On the sliding fork of a brake strut this part anchors a bow spring and, when the brake is hot, is caught by a heat-moved bar. From the fork's shoulder and axis: an 8.4 mm stem points back into a tube, whose end squeezes this part against the shoulder with 2 kN; the head's sides lie 8.8 mm (side A) and 6.5 mm (side B) out, side B's 4.2 mm thick prong ends at 26.3 mm, and side A has an 8 mm thick pad from 2 to 7.7 mm. The spring, slotted 1.8 × 4.8 mm, seats on side A at 8 mm, 10.7 mm out, its 1.4 mm wide tongue 4.7 mm higher, and pushes forward with 21 N. The bar, 10.4 mm wide on a 5 mm arm, lies from 13.1 to 15.6 mm on side B with the fork pushed home, 8.5 to 9.2 mm out when cold and at least 2.8 mm further when hot, and must stop the fork within 1.5 mm; 200,000 a year.

Thin hooks, a lug and clips round a forged head call for folded sheet: 1 mm DC01, blanked and folded in one piece, then zinc plated.

The web has an 8.6 mm hole for the stem and lies flat between shoulder and tube, so the 2 kN mainly squeezes it. On side A a short arm rises to a 4.6 mm lug that enters the spring's slot, with two prongs pinched over the tongue. Two clips fold over the 8 mm pad. On side B a long arm follows the prong and curls round its tip, so fork and bracket stay together when the bar holds them back. Curl and clips are left open for plating and closed only once the stem is through the web, as a closed curl would bar the prong's way; the prongs are pinched last, with the tongue between them.

That arm carries two ears, 6 mm apart to pass the 5 mm arm of the bar. Their hooks begin 11.4 mm out, 2.2 mm clear of the cold bar, and are 2 mm deep. The hot bar catches after 0.9 mm at their tips, and after about 1.2 mm when it lies on the notch floors. The catching faces are undercut by 0.5 mm, so the spring's pull draws the bar in.

CAD program (CadQuery, mm):

```python
"""Bracket, drawn as fitted: curl, clips and prongs closed."""

from math import copysign, cos, radians, sin
import cadquery as cq

NUT_L = 59.5
GUIDE_D = 8.5  # bore of the tube, which guides the stem
SLIDE = 4
STEM_D = GUIDE_D - 0.1
FORK_LEFT = 8.8
FORK_RIGHT = -6.5
LONG_PRONG = 26.3
T, FOLD_R, CORNER_R = 1, 0.5, 1
FORK_X = NUT_L + SLIDE + T
BRACKET_SEAT = 10.7
LUG_W = 4.6
EYE_W, EYE_H, PRONG_L = 1.6, 0.7, 1.9  # the lug ends in two prongs, pinched over the spring's tongue once it lies between them
PRONG_W, PINCH_AT, PINCH, PINCH_R = (LUG_W - EYE_W) / 2, 0.5, 30, 0.2
LEAF_X = 49.7
LEAF_T = 0.35
LEAF_R = 4 * LEAF_T  # the least that hard strip bears
SPAN = 46
TAIL_L = 4
TAIL_ANGLE = 30
TONGUE_DIP = 10
LEAF_SLOT_X = SPAN / 2 + 0.1
LEAF_SLOT_W = 1.8
LUG_X = LEAF_SLOT_X - LEAF_SLOT_W / 2 + T / 2 + 0.1
WEB_D, WEB_HOLE, ARM_W, NARROW_W, CURL_L, PLAY = 12, STEM_D + 0.2, 7, 5, 2.2, 0.3
CLIP_X, CLIP_W, CLIP_Y = 2.5, 3.9, 4.8
EAR_X, EAR_END, EAR_Y, NOTCH_Y = 17.3, 23, -16.2, -13.4
HOOK_X, HOOK_END, HOOK_Y, UNDERCUT = 8.2, 12.2, -11.4, 0.5  # undercut, so that the spring's pull draws the hot bar in and not over


def sind(angle):
    return sin(radians(angle))


def cosd(angle):
    return cos(radians(angle))


LEAF_MID = LEAF_R + LEAF_T / 2
FOLD_MID = FOLD_R + T / 2
CORNER_MID = CORNER_R + T / 2
LOOP_X = SPAN / 2 + TAIL_L * cosd(TAIL_ANGLE)
TONGUE_Y = LEAF_T / 2 + 2 * LEAF_MID + TAIL_L * sind(TAIL_ANGLE)
TONGUE_ROOT = (LOOP_X - LEAF_MID * sind(TONGUE_DIP), TONGUE_Y - LEAF_MID * (1 - cosd(TONGUE_DIP)))
LUG_H = TONGUE_ROOT[1] - (TONGUE_ROOT[0] - LUG_X) * sind(TONGUE_DIP) / cosd(TONGUE_DIP) - EYE_H / 2  # from the seat to the eye
PRONG_LEGS = [(PINCH_AT, PINCH, PINCH_R), (PRONG_L - PINCH_AT - radians(PINCH) * (PINCH_R + PRONG_W / 2), 0, 0)]
LONG_Y, SHORT_Y = FORK_RIGHT - PLAY - T / 2, FORK_LEFT + PLAY + T / 2
BRACKET_LUG_X = LEAF_X + LUG_X - FORK_X
LONG_LEGS = [(-LONG_Y - CORNER_MID, 90, CORNER_R), (LONG_PRONG - CORNER_R - FOLD_R, 90, FOLD_R), (CURL_L, 0, 0)]
SHORT_LEGS = [(SHORT_Y - CORNER_MID, -90, CORNER_R), (BRACKET_LUG_X - CORNER_R - FOLD_MID, 90, FOLD_R)]
BRACKET_LUG = [(SHORT_Y + FOLD_MID, ARM_W / 2), (BRACKET_SEAT, ARM_W / 2), (BRACKET_SEAT, LUG_W / 2), (BRACKET_SEAT + LUG_H, LUG_W / 2)]
CLIP_LEGS = [(0, 90, FOLD_R), (SHORT_Y - FOLD_MID - CLIP_Y, 0, 0)]
NARROW_X = EAR_X - 1.2 * T
EAR = [(EAR_X, LONG_Y - FOLD_MID, 0), (EAR_X, NOTCH_Y, 0.8), (HOOK_END - UNDERCUT, NOTCH_Y, 0.5), (HOOK_END, HOOK_Y, 0.3),
       (HOOK_X, HOOK_Y, 0.6), (HOOK_X, EAR_Y, 2), (EAR_END, EAR_Y, 2), (EAR_END, LONG_Y - FOLD_MID, 0)]


def both_sides(half):
    """The corners of an outline that is symmetric about x."""
    return half + [(x, -y) for x, y in reversed(half)]


def band(workplane, start, heading, legs, thickness=T):
    """The section of bent sheet whose middle line leaves start at heading."""
    x, y = start
    moves = []  # the poses (x, y, heading) along each line (two) or arc (three)
    for straight, turn, radius in legs:
        if straight:
            poses = [(x, y, heading)]
            x, y = x + straight * cosd(heading), y + straight * sind(heading)
            moves.append(poses + [(x, y, heading)])
        if turn:
            poses = [(x, y, heading)]
            r = copysign(radius + thickness / 2, turn)
            center_x, center_y = x - r * sind(heading), y + r * cosd(heading)
            for _ in range(2):
                heading += turn / 2
                x, y = center_x + r * sind(heading), center_y - r * cosd(heading)
                poses.append((x, y, heading))
            moves.append(poses)

    def beside(pose, offset):
        px, py, angle = pose
        return (px - offset * sind(angle), py + offset * cosd(angle))

    def follow(section, poses, offset):
        points = [beside(pose, offset) for pose in poses[1:]]
        return section.lineTo(*points[0]) if len(points) == 1 else section.threePointArc(*points)

    section = workplane.moveTo(*beside(moves[0][0], thickness / 2))
    for poses in moves:
        section = follow(section, poses, thickness / 2)
    section = section.lineTo(*beside(moves[-1][-1], -thickness / 2))
    for poses in reversed(moves):
        section = follow(section, poses[::-1], -thickness / 2)
    return section.close()


# both arms; the long one curls round the long prong
long_arm = band(cq.Workplane("XY"), (-T / 2, 0), -90, LONG_LEGS).extrude(ARM_W / 2, both=True)
short_arm = band(cq.Workplane("XY"), (-T / 2, 0), 90, SHORT_LEGS).extrude(ARM_W / 2, both=True)

# web
web = cq.Workplane("YZ").circle(WEB_D / 2).extrude(-T)
web_hole = cq.Workplane("YZ").circle(WEB_HOLE / 2).extrude(-T)
bracket = long_arm.union(short_arm).union(web).cut(web_hole)

# a lug for the bow spring, with the two prongs that close to an eye round its tongue
lug_plane = cq.Workplane("YZ", origin=(BRACKET_LUG_X, 0, 0))
lug = lug_plane.polyline(both_sides(BRACKET_LUG)).close().extrude(T / 2, both=True)
prong = band(
    cq.Workplane("YZ", origin=(BRACKET_LUG_X, 0, 0)),
    (BRACKET_SEAT + LUG_H, -(EYE_W + PRONG_W) / 2), 0, PRONG_LEGS, PRONG_W,
).extrude(T / 2, both=True)
bracket = bracket.union(lug).union(prong).union(prong.mirror("XY"))

# the long arm narrows ahead of the ears
narrow = (
    cq.Workplane("XY")
    .box(LONG_PRONG, -2 * EAR_Y, ARM_W, centered=(False, True, False))
    .translate((NARROW_X, 0, NARROW_W / 2))
)
bracket = bracket.cut(narrow).cut(narrow.mirror("XY"))

# hooked ear
ear_fold = band(
    cq.Workplane("YZ", origin=(EAR_X, 0, 0)), (LONG_Y, NARROW_W / 2), 90, [(0, 90, FOLD_R)]
).extrude(EAR_END - EAR_X)
ear_z = NARROW_W / 2 + FOLD_R
ear = (
    cq.Workplane("XY", origin=(0, 0, ear_z))
    .polyline([(x, y) for x, y, radius in EAR])
    .close()
    .extrude(T)
)
for x, y, radius in EAR:
    if radius:
        corner = cq.selectors.NearestToPointSelector((x, y, ear_z + T / 2))
        ear = ear.edges("|Z").edges(corner).fillet(radius)

# clip over the fork's pad
clip = band(
    cq.Workplane("YZ", origin=(CLIP_X, 0, 0)), (SHORT_Y, ARM_W / 2), 90, CLIP_LEGS
).extrude(CLIP_W)

for feature in (ear_fold, ear, clip):
    bracket = bracket.union(feature).union(feature.mirror("XY"))

result = bracket
```
